The electronics of a poultry-house robot sit in an aluminium tub. Its lid must keep out dust and hose water and let the light of two lamp boards beneath it shine upward.

Datum: middle of the rim's front edge; x to the left, y rearward.

- Rim: 324 × 454 mm outside, 20 mm wide, with a 6 mm sponge gasket that should be squeezed to 4 mm.
- Threaded standoffs, 7.1 mm across, rise 8 mm above the rim. They stand at x = ±152, y = 35, 100, 185, 270, 355 and 444, and at x = 0 and ±76, y = 10 and 444. Washers 12 mm across sit on them.
- Fittings: plug socket, 16 mm thread, at (-42, 229); antenna, 16 mm thread, at (-78, 239); two lamps, 8 mm thread, at (±60, 303); loudspeaker, 45.4 mm basket, at (0, 257).
- Temperature swings of 30 °C. 150 a year.

Light has to pass, so the lid is a clear sheet, and a flat one seals best. I take PET and cut it by laser in one set-up.

The standoffs end 8 mm above the rim and the gasket needs 4 mm, which leaves 4 mm for the lid. The washers then land on the standoffs as they reach the lid, and no screw can crush the gasket or crack the sheet.

The eighteen holes are 8 mm across, 0.45 mm clear of the standoffs all round. Over 30 °C the PET grows about 0.3 mm more than the aluminium between the middle and either end, so it can move without binding. The 12 mm washers still cover the holes.

The outline matches the rim, with 5 mm corners. The fittings' holes are 0.3 mm over their threads, and the loudspeaker drops into a 46 mm hole. There are no ribs or bends; the closely spaced screws hold the edge down.

CAD program (CadQuery, mm):

```python
"""Lid. The origin is on its underside, 215 mm behind the brief's datum: the brief's y is the program's y + 215."""

import cadquery as cq

SIDES = (1, -1)
FITTING_D = 16
TUB_HALF = 162
TUB_FRONT = -215
TUB_REAR = 239
RIM_W = 20
LID_T = 4
RIM_X, RIM_YS = TUB_HALF - RIM_W / 2, (TUB_FRONT + RIM_W / 2, TUB_REAR - RIM_W / 2)
POSTS = [(s * RIM_X, y) for s in SIDES for y in (-180, RIM_YS[1])]  # the four standoffs nearest the corners
LID_SCREWS = [(s * RIM_X, y) for s in SIDES for y in (-115, -30, 55, 140)] + [(k * RIM_X / 2, y) for y in RIM_YS for k in (-1, 0, 1)]
LIMITER_D = 7.1
SPEAKER_AT, SPEAKER_HOLE, LAMP_AT, LAMP_D = (0, 42), 46, (60, 88), 8
ANTENNA_AT = (-78, 24)
PLUG_AT = (-42, 14)

lid = (
    cq.Workplane("XY")
    .moveTo(0, (TUB_FRONT + TUB_REAR) / 2)
    .rect(2 * TUB_HALF, TUB_REAR - TUB_FRONT)
    .extrude(LID_T)
    .edges("|Z")
    .fillet(5)
    .faces(">Z")
    .workplane(origin=(0, 0, 0))
    .pushPoints(POSTS + LID_SCREWS)
    .hole(LIMITER_D + 2 * 0.45)
    .pushPoints([PLUG_AT, ANTENNA_AT])
    .hole(FITTING_D + 2 * 0.15)
    .pushPoints([(s * LAMP_AT[0], LAMP_AT[1]) for s in SIDES])
    .hole(LAMP_D + 2 * 0.15)
    .pushPoints([SPEAKER_AT])
    .hole(SPEAKER_HOLE)
)

result = lid
```
